A landing leg has to be fixed under each of a drone's two booms. Your part joins leg and boom.

Work from the middle of the boom's length, y aft, and z up from the wing's chord, which lies 13 mm above the boom's back there. The boom is a 1 mm plastic shell, 48 mm wide, with a rounded belly at z -56 near y 280. It is too thin to take the leg anywhere but over its two inner supports, at y 255 and 335. A seam runs along the middle of the belly.

The leg is a carbon tube, 10 mm outside and 315 mm long. Its upper end is at y 275, z -64, and it slopes aft and down at 24 degrees. Its foot touches the ground about 290 mm behind that end.

Worst case is a landing on one leg at 0.5 m/s: 72 N upward at the foot. Wet grass and grit are normal. 120 a year.

The foot is far behind the mount, so leverage matters more than the 72 N. About the front support, the rear one takes 72 x (566 - 255) / 80 = 280 N upward, and the front one is pulled down with 208 N. The cradle must therefore reach both: it runs from y 249 to 341, 6 mm past each.

It is a 2 mm saddle, 36 mm wide, shaped to the belly with a 0.1 mm bond line. It spreads the force on the thin shell and covers the seam.

The tube is bonded 55 mm deep in a 14 mm socket, closed at its upper end, with a flared mouth to lead the tube in. Since the socket slopes away from the boom, a 4 mm web fills the wedge between them and carries the bending up into the cradle.

A curved saddle with a slanted blind bore is awkward to mill or mould. PA12 powder printing makes it in one piece.

The part in build123d (millimetres):

```python
"""Skid mount. A cradle that is bonded under the boom, over its two inner supports, with a webbed socket for the skid, which is the landing leg"""

import functools
import math
from bisect import bisect
from itertools import accumulate
from build123d import *

GLUE = 0.1
DRAFT = math.tan(math.radians(3))  # of formed halves, at their parting
STANCE = 20  # from the floor up to the airframe's datum
ROOT_X, ROOT_Z, DROOP = 135, 189, 1
SMALL_TUBE = (10, 8)
BOOM_X = 600
BOOM = [(0, -13, 0, -60, 24), (150, -13, 150, -60, 24), (280, -11, 280, -56, 24), (400, -6, 402, -49, 23), (485, 2, 492, -39, 23), (540, 13, 556, -26, 25),
        (573, 27, 612, -11, 30), (593, 42, 665, 8, 37), (605, 56, 693, 30, 41), (611, 66, 699, 54, 42), (615, 76, 696, 76, 41)]
SPINE_Z = -28
BELLY_Z = -60
FORMER_Y = 255
KEEL_POSTS = (170, 335)
SKID_ROOT, SKID_TUBE_L, SKID_SOCKET = (275, -64), 315, (14, 55)  # under each boom: y and z of its upper end, length, its socket's diameter and depth
SKID_CRADLE, SKID_WEB, SKID_LAP = 36, 4, 6  # widths of its mount's cradle and web, and how far the cradle passes the boom's two inner supports
SKID_FOOT, SKID_CAP = (16, 16), 3  # diameter and depth of its rubber cap; from the tube's end to the middle of the cap's ball


def block(x0, x1, y0, y1, z0, z1):
    return Solid.make_box(x1 - x0, y1 - y0, z1 - z0, Plane((x0, y0, z0)))


def rod(a, b, d, d2=None):
    """A cylinder or cone from a to b."""
    way = Vector(b) - Vector(a)
    plane = Plane(a, z_dir=way)
    return Solid.make_cone(d / 2, d2 / 2, way.length, plane) if d2 else Solid.make_cylinder(d / 2, way.length, plane)


def between(x0=-2000, x1=2000, y0=-2000, y1=2000, z0=-600, z1=600):
    return block(x0, x1, y0, y1, z0, z1)


def rounded(corners):
    """A flat face through corners (u, v) or (u, v, radius)."""
    face = Face(Wire.make_polygon([c[:2] for c in corners]))
    for c in (c for c in corners if len(c) > 2):
        face = face.fillet_2d(c[2], [face.vertices().sort_by_distance((*c[:2], 0))[0]])
    return face


def across(face, x0=-200, x1=200):
    """A side view (y, z) drawn through the width."""
    return Solid.extrude(Plane.YZ.offset(x0) * face, (x1 - x0, 0, 0))


def eased(rows, count, sizes):
    """More rows, on curves that pass through the given ones and never overshoot them."""
    steps = [max(abs(v - u) for u, v in zip(a[:sizes], b[:sizes])) ** 0.6 for a, b in zip(rows, rows[1:])]
    rates = [[(v - u) / h for u, v in zip(a, b)] for a, b, h in zip(rows, rows[1:], steps)]
    slopes = [rates[0], *([2 * p * q / (p + q) if p * q > 0 else 0 for p, q in zip(a, b)] for a, b in zip(rates, rates[1:])), rates[-1]]
    out = []
    for i in range(count):
        s, k = i * sum(steps) / (count - 1), 0
        while k < len(steps) - 1 and s > steps[k]:
            s, k = s - steps[k], k + 1
        t, h = s / steps[k], steps[k]
        out.append(tuple((1 + 2 * t) * (1 - t) ** 2 * a + t * (1 - t) ** 2 * h * p + t * t * (3 - 2 * t) * b + t * t * (t - 1) * h * q
                         for a, b, p, q in zip(rows[k], rows[k + 1], slopes[k], slopes[k + 1])))
    return out


def quarter(fullness, count=7):
    """Evenly spaced points on a quarter of a superellipse, from its crown to its side."""
    fine = [(math.sin(k * math.pi / 400) ** (2 / fullness), math.cos(k * math.pi / 400) ** (2 / fullness)) for k in range(200)] + [(1, 0)]
    run = [0, *accumulate(math.dist(a, b) for a, b in zip(fine, fine[1:]))]
    spots = [(bisect(run, s := run[-1] * j / count) - 1, s) for j in range(1, count)]
    return [fine[0], *(tuple(u + (v - u) * (s - run[i]) / (run[i + 1] - run[i]) for u, v in zip(fine[i], fine[i + 1])) for i, s in spots), fine[-1]]


def half_section(back, belly, half, widest, above, below, draft):
    """Points from the back round the left side to the belly."""
    up = (back - belly).normalized()
    return [widest + Vector(half * u, 0, 0) + (end - widest - up * (way * draft * half * u)) * v
            for end, way, points in ((back, 1, quarter(above)), (belly, -1, quarter(below)[-2::-1])) for u, v in points]


def inward(grid, wall):
    """The sections of the surface that lies one wall further in."""
    out = []
    for i, row in enumerate(grid):
        before, after = grid[max(i - 1, 0)], grid[min(i + 1, len(grid) - 1)]
        square = Vector(1, 0, 0).cross(row[0] - row[-1]).normalized()
        rounds = [Vector(1, 0, 0), *(b - a for a, b in zip(row, row[2:])), Vector(-1, 0, 0)]
        normals = [t.cross(b - a).normalized() for t, a, b in zip(rounds, before, after)]
        flat = [n - square * n.dot(square) for n in normals]
        out.append([p - n * (wall / n.dot(n)) for p, n in zip(row, flat)])
    return out


def lofted(grid, draft=0, skirt=None):
    """A body through half sections: whole, or its left half, which runs on past the parting by skirt."""
    wires = []
    for row in grid:
        up = (row[0] - row[-1]).normalized()
        ways = [(Vector(1, 0, 0) - up * draft) * (row[1] - row[0]).length, (Vector(-1, 0, 0) - up * draft) * (row[-1] - row[-2]).length]
        edges = [Edge.make_spline(row, ways, parameters=list(range(len(row))), scale=False)]
        if skirt is None:
            edges.append(Edge.make_spline([Vector(-p.X, p.Y, p.Z) for p in row[::-1]], [Vector(w.X, -w.Y, -w.Z) for w in ways[::-1]], parameters=list(range(len(row))), scale=False))
        else:
            corners = [row[-1], *([row[-1] + ways[1].normalized() * skirt, row[0] - ways[0].normalized() * skirt] if skirt else []), row[0]]
            edges += [Edge.make_line(a, b) for a, b in zip(corners, corners[1:])]
        wires.append(Wire(edges))
    return Solid.make_loft(wires)


@functools.cache
def boom(wall=0, skirt=0):
    """The left half of a boom, whose sections fan from upright to level at its ends."""
    rows = eased(BOOM, 22, 5)
    ends = [(Vector(0, way * y1, z1), Vector(0, way * y0, z0), half) for way, part in ((-1, rows[:0:-1]), (1, rows)) for y1, z1, y0, z0, half in part]
    grid = [half_section(back, belly, half, (back + belly) / 2, 2.05, 2.05, DRAFT) for back, belly, half in ends]
    return lofted(inward(grid, wall) if wall else grid, DRAFT, skirt)


WING_AT = Pos(ROOT_X, 0, ROOT_Z) * Rot(0, DROOP, 0) * Pos(-ROOT_X, 0, 0)


def skid_place():
    """At the skid's upper end, with z along it: it is raked aft so far that its foot stands on the floor."""
    drop = (WING_AT * Pos(BOOM_X, *SKID_ROOT)).position.Z + STANCE - SKID_FOOT[0] / 2
    slope = math.asin(drop / math.cos(math.radians(DROOP)) / (SKID_TUBE_L + SKID_CAP))
    return Pos(0, *SKID_ROOT) * Rot(-90 - math.degrees(slope), 0, 0)


SKID_AT = skid_place()

(d, depth), front, rear = SKID_SOCKET, FORMER_Y - SKID_LAP, KEEL_POSTS[1] + SKID_LAP
mouth = (SKID_AT * Pos(0, 0, depth - 2)).position
with BuildPart() as mount:
    add(boom(-GLUE - 2) & between(x1=SKID_CRADLE / 2, y0=front, y1=rear, z1=SPINE_Z - 10))
    add(across(rounded([(front + 1, SPINE_Z), (front + 1, BELLY_Z - 1), (SKID_ROOT[0] - 3, SKID_ROOT[1] - 3), (mouth.Y, mouth.Z), (rear - 1, BELLY_Z), (rear - 1, SPINE_Z)]), 0, SKID_WEB / 2))
    add(boom(-GLUE, 1), mode=Mode.SUBTRACT)
    mirror(about=Plane.YZ)
    add(SKID_AT * rod((0, 0, -2), (0, 0, depth), d))
    add(SKID_AT * rod((0, 0, 0), (0, 0, 2 * depth), SMALL_TUBE[0] + 2 * GLUE), mode=Mode.SUBTRACT)
    add(SKID_AT * rod((0, 0, depth - 1), (0, 0, depth + 0.2), SMALL_TUBE[0], SMALL_TUBE[0] + 2.4), mode=Mode.SUBTRACT)  # lead-in

result = mount.part
```
